A vision processor works in the closed, fanless electronics room of a garden robot and has to shed its heat into the air around it.

- Processor: 17 × 17 mm package, flat on top, giving off 3 W. The centre of its top is the datum.
- Free room: 50 × 50 mm in plan and 25 mm up. Board parts within that area are lower than the package.
- Air in the room: up to 45 °C.
- Package: no hotter than 100 °C.
- No holes are available in the board near the processor.
- The robot shakes and gets knocked, so keep it light.
- 20,000 a year at a low price.

Still air carries little heat, so surface counts. An extruded 6063 profile gives it cheaply: the fins come with the stock, and the part only needs sawing to length and tumbling.

It is 40 × 40 mm and 20 mm high, inside the free room on all sides. A 3 mm base spreads heat from the 17 mm package out to eight fins. These are 1.5 mm thick with 4 mm between them, since closer fins would choke the air. That makes about 0.013 m² of surface. At 5 W/m²K the rise is 3 / (5 × 0.013) = 46 K, or 91 °C in 45 °C air. The margin is thin and has to be tested in the closed room.

The underside is plain and flat, for heat-conducting adhesive, as the board offers no holes.

The part in OpenSCAD (millimetres):

```openscad
// Heat sink.

$fn = 96;

SINK_W = 40;
SINK_H = 20;
SINK_FINS = 8;
SINK_BASE = 3;
FIN_T = 1.5;

eps = 0.01;

module sink_section() {
    pitch = (SINK_W - FIN_T) / (SINK_FINS - 1);
    difference() {
        translate([-SINK_W / 2, 0])
            square([SINK_W, SINK_H]);
        // gaps between the fins
        for (k = [0 : SINK_FINS - 2])
            translate([-SINK_W / 2 + FIN_T + k * pitch, SINK_BASE])
                square([pitch - FIN_T, SINK_H - SINK_BASE + eps]);
    }
}

module sink() {
    rotate([90, 0, 90])
        linear_extrude(height = SINK_W, center = true)
            sink_section();
}

sink();
```
